A greenhouse's side posts hold the feet of its roof bows. Heights are above the floor.

- Foot: permanently joined to a steel plate whose top is at 12 mm. The plate has a 12 mm drain hole under the middle of the post.
- Bow: 33.7 mm steel tube, dropped in from above. Its tip stands at 359 mm and needs 250 mm of guidance, with at most 1° of lean.
- A 5/16 in carriage bolt crosses post and bow at 395 mm, square to the wall. Its head is outside, and it is tightened from inside by one person.
- A 1/4 in bolt at 154 mm, along the wall, holds a strap for a wooden board whose height varies by a millimetre or so.
- Wind bends the foot with 830 N·m across the house. Keep 1.5 against yield.
- Wet all year; 6,600 a year.

Guidance for the bow sets the top at 609 mm, so the tube is 597 mm long. Stock 42.4 x 3.2 mm pipe has a 36 mm bore, which leaves the bow 2.3 mm of play, or 0.5° over 250 mm.

The wall is settled at the foot: 830 N·m on 3,594 mm³ is 231 MPa, and S355 allows 237. A 2.6 mm wall would see 272. A 4 mm wall would leave the bow only 0.7 mm before any zinc.

The bow's bolt has 9.5 mm holes. The outer one is squared to 8.8 mm to grip the carriage bolt's neck, so nobody has to hold the head outside. The strap's hole runs along the wall, where it hardly weakens the post against bending across the house. It is also 9.5 mm, wide for a 1/4 in bolt, so the board can find its height.

The tube is sawn and drilled, the outer hole for the bow's bolt is punched square over a mandrel, and the post is galvanised after welding. Zinc and rain drain through the hole in the plate.

CAD program (FreeCAD, mm):

```python
"""Post."""

import FreeCAD as App
import Part
from FreeCAD import Vector

POST_D = 42.4
POST_WALL = 3.2
POST_TOP = 609  # the kit's plated posts, for concrete footings or a slab
BASE_T = 12
FOOT_Z = BASE_T + 4  # boards, jambs and panels begin above the weld beads
FOOT_BOLT_Z = 395
POST_R = POST_D / 2
BOLT_HOLE = 9.5
NECK_H = 4
NECK_HOLE = 8.8
BOARD_H = 184
STRAP_PITCH = 92
BOARD_Z = FOOT_Z + BOARD_H / 2
STRAP_Z = (BOARD_Z - STRAP_PITCH / 2, BOARD_Z + STRAP_PITCH / 2)

outer = Part.makeCylinder(POST_R, POST_TOP - BASE_T, Vector(0, 0, BASE_T))
inner = Part.makeCylinder(POST_R - POST_WALL, POST_TOP - BASE_T, Vector(0, 0, BASE_T))
tube = outer.cut(inner)

# The square for a carriage bolt's neck, through the near wall of a tube.
neck_hole = Part.makeBox(
    2 * NECK_H,
    NECK_HOLE,
    NECK_HOLE,
    Vector(POST_R - NECK_H, -NECK_HOLE / 2, FOOT_BOLT_Z - NECK_HOLE / 2),
)

foot_hole = Part.makeCylinder(BOLT_HOLE / 2, 2 * POST_D, Vector(-POST_D, 0, FOOT_BOLT_Z), Vector(1, 0, 0))

# along the house, where the hole doesn't weaken the arch
# wide, so that the board can find its height
strap_hole = Part.makeCylinder(BOLT_HOLE / 2, 2 * POST_D, Vector(0, -POST_D, STRAP_Z[1]), Vector(0, 1, 0))

result = tube.cut(neck_hole).cut(foot_hole).cut(strap_hole).removeSplitter()
Part.show(result)
```
